All the water on an irrigation cart meets in one upright chamber under the rain gun's pipe. The chamber also carries that pipe.

Heights are from the plate it stands on:
- front: turbine outlet, 50 mm, at 260; bypass outlet, 36 mm, at 95. Both open through one flat steel cover plate, which is welded to the chamber;
- rear: return hose tail, bore 31.75 mm, at 369; drain boss with a 16 mm spigot at 18;
- top: a plate with the riser's socket, bore 50 mm, at 395.

All ports lie on one upright centre plane. Flow is up to 23 m³/h, and the test pressure 9 bar. The gun's thrust bends the chamber's top with about 240 N m. It holds silty water all season and is drained for winter. One per cart, 100 carts a year.

The flat cover plate suggests a flat-sided chamber: square tube can be welded straight to it, where round pipe would need saddle cuts. The price is bending in the walls. For 63.5 mm square tube with a 3.2 mm wall, 9 bar gives about 150 MPa at the corners (0.9 × 57.1² ÷ 12 on 3.2 mm, plus 8 MPa of tension). S235 holds that. The riser's thrust adds about 23 MPa beside the return port.

Inside, 57 mm square passes 23 m³/h at 2 m/s, so little pressure is lost.

The tube is sawn square at 395 mm. Each of the four ports is cut through one wall only: 50 and 36 mm in front, 31.75 and 16 mm behind. Both ends stay open for the welded plates. The ports let zinc run through when the finished pipework is galvanised inside and out.

The model, in FreeCAD:

```python
"""Manifold, lying on its back along x: x = 0 is its foot, x is the brief's height, and the front wall faces +z."""

import FreeCAD as App
import Part
from FreeCAD import Vector

MEDIUM = 6.35
THICK = 12.7
TUBE = 50.8
FLOOR_Z = 270
DECK_Z = FLOOR_Z + TUBE
TURBINE_Z = 600
BYPASS_AT = (0, -165)
PORT_D = 50
BYPASS_PORT = 36
MANIFOLD, MANIFOLD_WALL, MANIFOLD_R, MANIFOLD_TOP = 63.5, 3.2, 5, 735
FOOT_Z = DECK_Z + THICK
STAND_Z = FOOT_Z + MEDIUM
GAUGE_SPIGOT = 16
DRAIN_Z = STAND_Z + 18
VALVE_Z = 640
VALVE_L = 66
TAIL_BORE = 31.75
TAIL_RISE = 36
HOSE_Z = VALVE_Z + VALVE_L / 2 + TAIL_RISE


def rounded_bar(length, height, width, radius):
    bar = Part.makeBox(length, width, height, Vector(0, -width / 2, -height / 2))
    long_edges = [e for e in bar.Edges if abs(e.CenterOfMass.x - length / 2) < 1e-6]
    return bar.makeFillet(radius, long_edges)


def box_section(length, height, width, wall, radius):
    outer = rounded_bar(length, height, width, radius)
    inner = rounded_bar(length, height - 2 * wall, width - 2 * wall, radius - wall)
    return outer.cut(inner)


MANIFOLD_PORTS = [(z - STAND_Z, side, d) for z, side, d in ((TURBINE_Z, 1, PORT_D), (TURBINE_Z + BYPASS_AT[1], 1, BYPASS_PORT), (HOSE_Z, -1, TAIL_BORE), (DRAIN_Z, -1, GAUGE_SPIGOT))]  # in the front wall, or the back

manifold = box_section(MANIFOLD_TOP - STAND_Z, MANIFOLD, MANIFOLD, MANIFOLD_WALL, MANIFOLD_R)
for x, side, d in MANIFOLD_PORTS:
    manifold = manifold.cut(Part.makeCylinder(d / 2, MANIFOLD, Vector(x, 0, 0), Vector(0, 0, side)))

result = manifold
Part.show(result)
```
